A ball bearing sits in an aluminium seat that opens when the motor warms up. Something has to clamp its outer ring so that it neither creeps round nor shifts.

Datum is the ring's rear face. The outer ring is 55 mm outside and 46.8 inside, with a 0.6 chamfer, and stands 0.13 to 0.25 proud of its seat. Three M4 threads lie on a 67 circle at 120, 240 and 347°. The shaft is fitted later from behind, and its 36 mm shoulder must pass through. The inner ring, 38.2 across, turns and must stay free.

Behind the datum there is room to a radius of 42 and a depth of 10, screw heads included; the live windings begin at a radius of 46. The shaft can push rearward with 125 N. The air is dry, at about 100 °C. 6,000 a year.

This is a flat clamping job, so a flat ring will do: S235 plate, stamped and zinc plated.

The bore of 49 mm reaches over the outer ring's face by 2.4 mm inside its chamfer. It clears the turning inner ring by more than 5 mm a side and lets the 36 mm shoulder through. Because the bearing stands proud, the plate lands on the ring first. Fully tightened, at about 4 kN a screw, it dishes until its rim meets the metal round the threads, which takes the rest. By then some 4 kN in all holds the ring, far above the shaft's 125 N.

The plate is 4 mm thick. The 4.5 mm screw holes are then still wider than the sheet, which a punch needs. An outside of 80 leaves 4.25 of metal beyond each hole and supports the whole screw head. With M4 heads the stack is 8 mm deep, inside the 10 allowed.

The holes follow the uneven pattern of the threads, so the plate fits in one turn only.

CAD program (build123d, mm):

```python
"""Bearing retainer."""

from math import cos, radians, sin
from build123d import *

retainer_circle, retainer_angles = 67, (120, 240, 347)  # uneven, as the threads are
retainer_d, retainer_bore, retainer_t = 80, 49, 4
clear = {3: 3.4, 4: 4.5}


def polar(r, degrees):
    return (r * cos(radians(degrees)), r * sin(radians(degrees)))


retainer_holes = [polar(retainer_circle / 2, a) for a in retainer_angles]

with BuildPart() as retainer:
    with BuildSketch():
        Circle(retainer_d / 2)
        Circle(retainer_bore / 2, mode=Mode.SUBTRACT)
        with Locations(*retainer_holes):
            Circle(clear[4] / 2, mode=Mode.SUBTRACT)
    extrude(amount=retainer_t)

result = retainer.part
```
